The door of a delivery robot turns about an upright axis, carried by a 3 mm steel sheet. Under that sheet goes the toothed part through which a fixed pinion moves the door.

Datum: the door's axis, at the sheet's underside; angles from the door's middle, positive the way it opens.
- Pinion: 17 teeth, module 1.5, 20 degrees, steel. It stands 112 mm from the axis, which includes 0.25 mm of play, at +54.5 degrees with the door shut. Its teeth start 1 mm below the sheet; a flange closes them off 7.5 mm below.
- The door turns 95 degrees.
- Force at the teeth: up to 40 N.
- The sheet has slots at radius 89 mm, at −48, 0 and +48 degrees, 4.2 mm long along the arc and 3.1 mm wide.
- Fixed bosses reach out to radius 79.2 mm.
- No grease; 2,000 a year.

The pinion leaves a pitch radius of 112 − 0.25 − 12.75 = 99 mm, which is a wheel of 132 teeth. Only part of it is needed. As the door opens, the mesh moves from +54.5 to −40.5 degrees, so a sector of 60 degrees to each side, with 44 teeth, keeps two teeth in hand at the shut end.

Glass-filled nylon runs dry on steel, and 40 N is little for it. Moulding makes all the teeth at once. It wants even walls, so the 7 mm high teeth stand on a rim only 2.5 mm thick, joined to a 3 mm web. At 7 mm the rack clears the pinion's flange by 0.5 mm.

Three 7 mm bosses with 2.3 mm holes take self-tapping screws through the sheet. The slots hold the sector to its radius and let it shrink along the arc. The web ends at radius 83 mm, clear of the fixed bosses.

CAD program (FreeCAD, mm):

```python
"""Door rack."""

import math

import FreeCAD as App
import Part
from FreeCAD import Vector

WALL = 3
MODULE = 1.5
RACK_TEETH = 132
BACKLASH = 0.3
RACK_H = 7
RACK_GAPS = 22                  # each side of the middle
RACK_SCREW_R, RACK_SCREW_ANGLES = 89, (-48, 0, 48)


def sin(a):
    return math.sin(math.radians(a))


def cos(a):
    return math.cos(math.radians(a))


def polar(r, a):
    return Vector(r * cos(a), r * sin(a), 0)


def swung(r, a):
    """The point a degrees round from the door's middle, the way the door opens."""
    return polar(r, a - 90)


RACK_SCREWS = [swung(RACK_SCREW_R, a) for a in RACK_SCREW_ANGLES]
DOWN = Vector(0, 0, -1)


def line(p, q):
    return Part.LineSegment(p, q).toShape()


def arc(r, a0, a1):
    """Arc about the origin from angle a0 to a1."""
    return Part.Arc(polar(r, a0), polar(r, (a0 + a1) / 2), polar(r, a1)).toShape()


def sector(r0, r1, half):
    """Part of a ring, half degrees to each side of -y."""
    a0, a1 = -90 - half, -90 + half
    return Part.Face(Part.Wire([
        arc(r1, a0, a1),
        line(polar(r1, a1), polar(r0, a1)),
        arc(r0, a1, a0),
        line(polar(r0, a0), polar(r1, a0)),
    ]))


def tooth(teeth):
    """Radius and half angle at the root, pitch and tip of a tooth of 20 degrees pressure angle."""
    r = MODULE * teeth / 2
    base, root, tip = r * cos(20), r - 1.25 * MODULE, r + MODULE

    def involute(radius):
        a = math.acos(min(base / radius, 1))
        return math.degrees(math.tan(a) - a)

    half = 90 / teeth - math.degrees(BACKLASH / 4 / r) + involute(r)
    radii = (max(base, root), r, tip)
    return [(q, half - involute(q)) for q in radii]


def toothed_sector(r0, r1, half):
    """A sector with teeth on its outside; their flanks are arcs through the involute."""
    start, end = -90 - half, -90 + half
    flank = tooth(RACK_TEETH)
    edges = []
    at = start
    for i in range(2 * RACK_GAPS):
        middle = start + (i + 0.5) * pitch
        rising = [polar(q, middle - a) for q, a in flank]
        falling = [polar(q, middle + a) for q, a in reversed(flank)]
        edges += [
            arc(r1, at, middle - flank[0][1]),
            Part.Arc(*rising).toShape(),
            line(rising[-1], falling[0]),
            Part.Arc(*falling).toShape(),
        ]
        at = middle + flank[0][1]
    edges += [
        arc(r1, at, end),
        line(polar(r1, end), polar(r0, end)),
        arc(r0, end, start),
        line(polar(r0, start), polar(r1, start)),
    ]
    return Part.Face(Part.Wire(edges))


root, pitch = MODULE * (RACK_TEETH / 2 - 1.25), 360 / RACK_TEETH

rack = toothed_sector(root - 2.5, root, RACK_GAPS * pitch).extrude(DOWN * RACK_H)
web = sector(RACK_SCREW_R - 6, root - 1, RACK_GAPS * pitch).extrude(DOWN * WALL)
bosses = [Part.makeCone(7 / 2, 7 / 2 - RACK_H * math.tan(math.radians(1)), RACK_H, p, DOWN)
          for p in RACK_SCREWS]
holes = [Part.makeCylinder(2.3 / 2, RACK_H, p, DOWN) for p in RACK_SCREWS]

part = rack.multiFuse([web] + bosses).removeSplitter()
result = part.cut(holes).removeSplitter()
Part.show(result)
```
